When power fails, a firefighter in gloves has to turn a water nozzle's worm shaft by hand with 2 N m, out in the spray; 60 of these handles are needed a year. The shaft is 12 mm thick with one flat 4.5 mm from its axis, which runs from 2 to 30 mm outside the gear housing's cap. Three M5 screw heads, 5 mm high and 8.5 mm across, stand on that cap 33 mm from the axis, and the handle spins with the shaft whenever the motor runs.

Because it spins with the motor, I make it round, with no crank that could catch a sleeve or a cable. A 70 mm rim needs 2,000 / 35 = 57 N from the hand. Eight scallops, 3 mm deep, let a wet glove grip it.

It is turned from 6061 bar and the scallops are milled. The hub is only 24 mm across for its first 18 mm, then flares to the rim. So the rim stands well outside the three screw heads, and fingers fit behind it.

The bore is 12 mm and 30 mm deep, blind, which takes the 28 mm of shaft and keeps water off its end. An M5 set screw, 10 mm from the hub's end, bears on the flat and also lets the knob come off for work on the gear. The front is closed, and the rim ends 38 mm from the hub's end.

CAD program (CadQuery, mm):

```python
"""Override knob. Z runs outward along the shaft from the hub's end, which stands 2 mm outside the gear housing's cap."""

import cadquery as cq

LEAD = 0.5
KNOB_L = 38

KNOB_SCREW_AT = 10

# Half the section (r, z). Square outer corners get a lead-in.
part = (
    cq.Workplane("XZ")
    .polyline([
        (6, LEAD), (6 + LEAD, 0), (12 - LEAD, 0), (12, LEAD),
        (12, 18), (33, 28), (35, 30), (35, KNOB_L - 2), (33, KNOB_L),
        (28, KNOB_L), (28, KNOB_L - 1), (0, KNOB_L - 1), (0, 30), (6, 30),
    ])
    .close()
    .revolve(360, (0, 0, 0), (0, 1, 0))
)

grips = (
    cq.Workplane("XY", origin=(0, 0, KNOB_L))
    .polarArray(84 / 2, 0, 360, 8)
    .circle(20 / 2)
    .extrude(-12)
)
screw_hole = (
    cq.Workplane("YZ", origin=(12, 0, KNOB_SCREW_AT))
    .circle(5 / 2)
    .extrude(-8)
)

result = part.cut(grips).cut(screw_hole)
```
